- The free pivot on the back of a robot's servo, opposite the driven side. It lets the frame turn about the servo's axis.
- Servo side: a blind 6 mm bore in glass-filled nylon, from the case's face at 12.5 mm from the servo's middle down to 9.6 mm.
- Frame side: the frame's inner face lies at 15 mm. Its seat has two flats 12.32 mm apart at the axis that close in by 2° each toward one end. Four of a robot's 14 seats are closed rings, 16.92 mm across their round ends. The other ten are slots: the idler slides in from the wide end until its narrow end meets a stop, rounded to 17.05 mm diameter.
- One 2.5 mm tapping screw, 6 mm long, comes through the frame on the axis. The idler mustn't spin while it is driven.
- Load: about 6 N in use, 20 N when a servo stalls, 100 N in a fall. Swings up to 180°, no upkeep.
- 84,000 a year; it should go in by hand.

It turns in nylon for years without care, so it is acetal, which slides well on nylon even when the grease is gone. At this number it is injection moulded in one piece.

The journal is 5.85 mm thick, 0.15 mm under the bore, so it still turns freely if the two sides of the joint are slightly out of line. About 2.1 mm of its length bears. A fall then presses it with 100 / (5.85 × 2.1) = 8 MPa, which acetal stands.

Outside the case is a flange 2.3 mm thick. It stays 0.2 mm off the case and ends flush with the frame's face at 15 mm. Its outline follows the frame's seat, 0.06 mm smaller on every side of a ring and at the flats of a slot, and 0.125 mm smaller at a slot's stop. It drops or slides in by hand, and the flats hold it while the screw cuts its thread in the 2 mm pilot. Both ends are chamfered by 0.3 mm.

The model, in CadQuery:

```python
"""Idler."""

import math
import cadquery as cq

LEAD_IN = 0.3
HORN_D = 17
HORN_FLATS = 12.4
HORN_LOW = 12.7
HORN_TOP = 15
HORN_WEDGE = 2
JOURNAL, JOURNAL_PLAY, JOURNAL_END, IDLER_PILOT = 6, 0.15, -9.8, 2
IDLER_PLAY = 0.1  # its outline lies so far inside that of the horn, the driven disc on the servo's other side
FAR = 100


def slope(degrees):
    return math.tan(math.radians(degrees))


def wedge(grow=0):
    """Between the two flats, which close in toward +y."""
    half = HORN_FLATS / 2 + grow
    lean = FAR / 2 * slope(HORN_WEDGE)
    return (
        cq.Workplane("XY", origin=(0, 0, -HORN_TOP))
        .polyline([(half - lean, FAR / 2), (half + lean, -FAR / 2), (-half - lean, -FAR / 2), (lean - half, FAR / 2)])
        .close()
        .extrude(HORN_TOP - HORN_LOW)
    )


def make_idler():
    """The frame holds it by its flats while its screw is driven; until then it clings in the grease of its journal.
    z counts from the servo's middle toward the driven side, so the idler lies at negative z."""
    journal = (
        cq.Workplane("XY", origin=(0, 0, -HORN_LOW))
        .circle((JOURNAL - JOURNAL_PLAY) / 2)
        .extrude(JOURNAL_END + HORN_LOW)
    )
    return (
        cq.Workplane("XY", origin=(0, 0, -HORN_TOP))
        .circle(HORN_D / 2 - IDLER_PLAY)
        .extrude(HORN_TOP - HORN_LOW)
        .intersect(wedge(-IDLER_PLAY))
        .union(journal)
        .faces("<Z or >Z")
        .edges()
        .chamfer(LEAD_IN)
        .faces(">Z")
        .workplane(origin=(0, 0, 0))
        .hole(IDLER_PILOT)
    )


result = make_idler()
```
